Two of these hinged blades make a 762 mm propeller that turns clockwise, seen from above, on a spraying drone. Each swings about an upright pivot 34 mm from the shaft, on two pressed-in bushes of 8 mm with 18 x 1 mm flanges, between faces 14 mm apart; a post on the hub, 22 mm wide with its face 14 mm inboard of the pivot, has to stop it 95° to either side. The pair must lift 64 N at 2,500 rpm and 147 N at 4,000 rpm for no more than 5.9 N m, in sun, spray and fertiliser, and 1,200 blades a year are needed.

A twisted foil wanted 1,200 times a year justifies a mould, and glass-filled nylon gives the stiffness at a moulder's price. Each blade carries up to 74 N of lift and a much larger centrifugal pull.

From pivot to tip it measures 381 − 34 = 347 mm. The chord is widest, about 66 mm, some 120 mm out and narrows to 33 mm at the tip. Pitch falls from about 20° near the root to 10° at the tip, because the tip moves faster through the air.

The root is 12 mm deep, which with two flanges fills the 14 mm gap. It is 26 mm wide, and its flank meets the post's corner at 95°. Moulded solid it would sink and hold voids, so it is cored from both faces to a 5 mm web with 3 mm ribs. Three ribs run on into the thin foil and fade out 108 mm from the pivot, so the depth doesn't end in a step.

CAD program (FreeCAD, mm):

```python
"""Clockwise blade."""

import math
import FreeCAD as App
import Part
from FreeCAD import Vector

PROP_D = 762
BLADE_PIVOT = 34
ROOT_R = 13
ROOT_T = 12
ROOT_L = 18
BUSH_D = 8
ROOT_WEB, ROOT_RIB, RIB_Y = 5, 3, (-10, 0, 10)  # the root is cored from both sides, and three ribs carry its depth into the foil
RIBS = [(ROOT_L - 2, 11.6), (32, 11.4), (50, 10.4), (76, 8), (108, 2.4)]  # from the pivot, height
BLADE = [(12, 24, 12, 4.4, 0), (28, 33, 15, 5, 2), (48, 44, 17, 5.3, 13), (76, 57, 21, 5.4, 20), (112, 66, 25, 5.2, 18),
         (165, 64, 24, 4.5, 15), (225, 56, 21, 3.5, 12.5), (285, 46, 17, 2.6, 11), (PROP_D / 2 - BLADE_PIVOT, 33, 11, 1.8, 10)]
CAMBER, TRAILING_EDGE = 0.035, 0.9
TAPER = math.tan(math.radians(1))


def even(rows):
    """Rows at even steps, on curves that pass through the given ones and never overshoot them: a loft through uneven sections bulges."""
    steps = [math.hypot(b[0] - a[0], max(abs(v - u) for u, v in zip(a[1:], b[1:]))) for a, b in zip(rows, rows[1:])]
    rates = [[(v - u) / h for u, v in zip(a, b)] for a, b, h in zip(rows, rows[1:], steps)]
    slopes = [rates[0], *([2 * p * q / (p + q) if p * q > 0 else 0 for p, q in zip(a, b)] for a, b in zip(rates, rates[1:])), rates[-1]]
    out, count = [], min(max(round(sum(steps) / 15), 20), 40)
    for i in range(count):
        s, k = i * sum(steps) / (count - 1), 0
        while k < len(steps) - 1 and s > steps[k]:
            s, k = s - steps[k], k + 1
        t, h = s / steps[k], steps[k]
        out.append([(1 + 2 * t) * (1 - t) ** 2 * a + t * (1 - t) ** 2 * h * p + t * t * (3 - 2 * t) * b + t * t * (t - 1) * h * q
                    for a, b, p, q in zip(rows[k], rows[k + 1], slopes[k], slopes[k + 1])])
    return out


def between(table, x):
    k = min(max(sum(row[0] <= x for row in table), 1), len(table) - 1)
    (x0, a), (x1, b) = table[k - 1], table[k]
    return a + (b - a) * min(max((x - x0) / (x1 - x0), 0), 1)


def blade_rows():
    return even(BLADE)[::2]


def blade_point(row, f, side):
    """A point of a section, f of the chord behind the leading edge: on its back (1), its face (-1) or its camber line (0)."""
    x, chord, lead, thick, pitch = row
    half = 5 * (thick - TRAILING_EDGE / 2) * (0.2969 * math.sqrt(f) - 0.126 * f - 0.3516 * f**2 + 0.2843 * f**3 - 0.1036 * f**4) + TRAILING_EDGE / 2 * math.sqrt(f)
    y, z = lead - f * chord, CAMBER * chord * min(pitch / 5, 1) * (4 * f * (1 - f) - 0.7) + side * half
    c, s = math.cos(math.radians(pitch)), math.sin(math.radians(pitch))
    return Vector(x, y * c - z * s, y * s + z * c)


def blade_section(row):
    stations = [(1 - math.cos(math.pi * k / 8)) / 2 for k in range(9)]
    points = [blade_point(row, f, 1) for f in stations[:0:-1]] + [blade_point(row, f, -1) for f in stations]
    knots = [-f**0.7 for f in stations[:0:-1]] + [f**0.7 for f in stations]
    curve = Part.BSplineCurve()
    curve.interpolate(Points=points, Parameters=knots)
    return Part.Wire([curve.toShape(), Part.LineSegment(points[-1], points[0]).toShape()])


def camber_z(x, y):
    """The height of the camber line over a place of the blade's plan."""
    rows = []
    for row in blade_rows():
        line = sorted((point.y, point.z) for point in (blade_point(row, k / 16, 0) for k in range(17)))
        rows.append((row[0], between(line, y)))
    return between(rows, x)


def rib_section(x, y, height):
    z, top = camber_z(x, y) * (x > ROOT_L), ROOT_RIB / 2 - 0.4
    corners = [(ROOT_RIB / 2, 0), (top, height / 2), (-top, height / 2), (-ROOT_RIB / 2, 0), (-top, -height / 2), (top, -height / 2)]
    points = [Vector(x, y + across, z + up) for across, up in corners]
    return Part.makePolygon(points + points[:1])


def root_outline(radius, z):
    """The outline of the root, with this radius at its two corners."""
    x, y, s = ROOT_L - 1, ROOT_R - 1, radius * math.sqrt(0.5)
    r = y + radius
    return Part.Wire([
        Part.LineSegment(Vector(0, r, z), Vector(x, r, z)).toShape(),
        Part.Arc(Vector(x, r, z), Vector(x + s, y + s, z), Vector(x + radius, y, z)).toShape(),
        Part.LineSegment(Vector(x + radius, y, z), Vector(x + radius, -y, z)).toShape(),
        Part.Arc(Vector(x + radius, -y, z), Vector(x + s, -y - s, z), Vector(x, -r, z)).toShape(),
        Part.LineSegment(Vector(x, -r, z), Vector(0, -r, z)).toShape(),
        Part.Arc(Vector(0, -r, z), Vector(-r, 0, z), Vector(0, r, z)).toShape(),
    ])


def core_outline(corners, sides, radius, z):
    """An outline at this radius around the corners. A side is straight, given by its outward normal,
    or an arc about the pivot that faces away from it (1) or towards it (-1)."""
    def normal(side, point):
        return side if isinstance(side, Vector) else point * (side / point.Length)

    edges = []
    for k, side in enumerate(sides):
        a, b = corners[k], corners[(k + 1) % len(corners)]
        n, following = normal(side, b), normal(sides[(k + 1) % len(sides)], b)
        start, end = a + normal(side, a) * radius, b + n * radius
        if isinstance(side, Vector):
            edges.append(Part.LineSegment(start, end).toShape())
        else:
            middle = start + end
            edges.append(Part.Arc(start, middle * (start.Length / middle.Length), end).toShape())
        middle = n + following
        edges.append(Part.Arc(end, b + middle * (radius / middle.Length), b + following * radius).toShape())
    wire = Part.Wire(edges)
    wire.translate(Vector(0, 0, z))
    return wire


def make_cores():
    fillet = 0.8
    depth = (ROOT_T - ROOT_WEB) / 2
    # centres of the corner fillets
    near = ROOT_RIB / 2 + fillet
    inner = math.sqrt((BUSH_D / 2 + ROOT_RIB - 0.5 + fillet) ** 2 - near**2)
    r = ROOT_R - ROOT_RIB - fillet
    outer = math.sqrt(r**2 - near**2)
    end = ROOT_L - ROOT_RIB - fillet
    left, right, up, down = Vector(-1, 0, 0), Vector(1, 0, 0), Vector(0, 1, 0), Vector(0, -1, 0)
    outlines = [
        ([Vector(near, inner, 0), Vector(near, r, 0), Vector(end, r, 0), Vector(end, near, 0), Vector(inner, near, 0)],
         [left, up, right, down, -1]),
        ([Vector(-near, inner, 0), Vector(-near, outer, 0), Vector(-outer, near, 0), Vector(-inner, near, 0)],
         [right, 1, down, -1]),
    ]
    cores = [Part.makeLoft([core_outline(corners, sides, fillet, ROOT_T / 2),
                            core_outline(corners, sides, fillet - depth * TAPER, ROOT_T / 2 - depth)], True, True)
             for corners, sides in outlines]
    cores += [core.mirror(Vector(0, 0, 0), Vector(0, 1, 0)) for core in cores]
    cores += [core.mirror(Vector(0, 0, 0), Vector(0, 0, 1)) for core in cores]
    return cores


def make_anticlockwise_blade():
    """The origin is the pivot."""
    foil = Part.makeLoft([blade_section(row) for row in blade_rows()], True, False, False, 8)
    ribs = [Part.makeLoft([rib_section(x, y, height) for x, height in RIBS], True, False, False, 8) for y in RIB_Y]
    half = Part.makeLoft([root_outline(1, 0), root_outline(1 - ROOT_T / 2 * TAPER, ROOT_T / 2)], True, True)
    root = half.fuse(half.mirror(Vector(0, 0, 0), Vector(0, 0, 1))).removeSplitter()
    blade = root.multiFuse([foil, *ribs]).removeSplitter()
    for core in make_cores():
        blade = blade.cut(core)
    return blade.cut(Part.makeCylinder(BUSH_D / 2, 2 * ROOT_T, Vector(0, 0, -ROOT_T)))


other = make_anticlockwise_blade()
result = other.mirror(Vector(0, 0, 0), Vector(0, 1, 0))
Part.show(result)
```
